A small sensor board sits on an aluminium shelf, and the solder joints on its underside must not touch the metal. Design what goes between them.

From the stage's middle, the shelf's top covers x -16.5 to 7 and y -30.5 to -20. The board is 28.6 by 10.1 mm, centred on x 0, from y -30.2 to -20.1. One M2 screw at x -2, y -23 clamps it to the shelf. A connector hangs under the board from x 9.1 onward and must stay free. The board works at 24 V. It may be raised by 0.4 mm at most, because moving flags run in the slots of its sensors. 400 a year, in a dry room.

At 24 V any sound plastic film insulates. What matters is that solder points don't pierce it under the clamped board, and that it stays thin. PET film of 0.2 mm is tough enough and uses half of the permitted height.

It is cut flat by laser, so 400 a year need no cutting die.

The outline is 23.5 by 10.1 mm. In length it covers the whole shelf, including the part past the board's end, so no metal is bare near that end. In width it matches the board, which leaves strips of the shelf bare beside the long edges, 0.3 mm wide at y -30.5 and 0.1 mm at y -20. It stops at x 7 with the shelf, 2.1 mm before the connector.

One 2.2 mm hole lets the M2 screw through. That screw holds film and board together, so the film needs no glue.

CAD program (OpenSCAD, mm):

```openscad
// Tilt film.

$fn = 96;

SHEET_HOLE = 2.2;
FILM_T = 0.2;
SHELF_X = [-16.5, 7];
TILT_BOARD_Y = [-30.2, -20.1];
TILT_BOARD_SCREW = [-2, -23];

// A rectangle between two pairs of limits.
module span(xs, ys) {
    translate([min(xs), min(ys)])
        square([max(xs) - min(xs), max(ys) - min(ys)]);
}

linear_extrude(height = FILM_T)
    difference() {
        span(SHELF_X, TILT_BOARD_Y);
        translate(TILT_BOARD_SCREW)
            circle(d = SHEET_HOLE);
    }
```
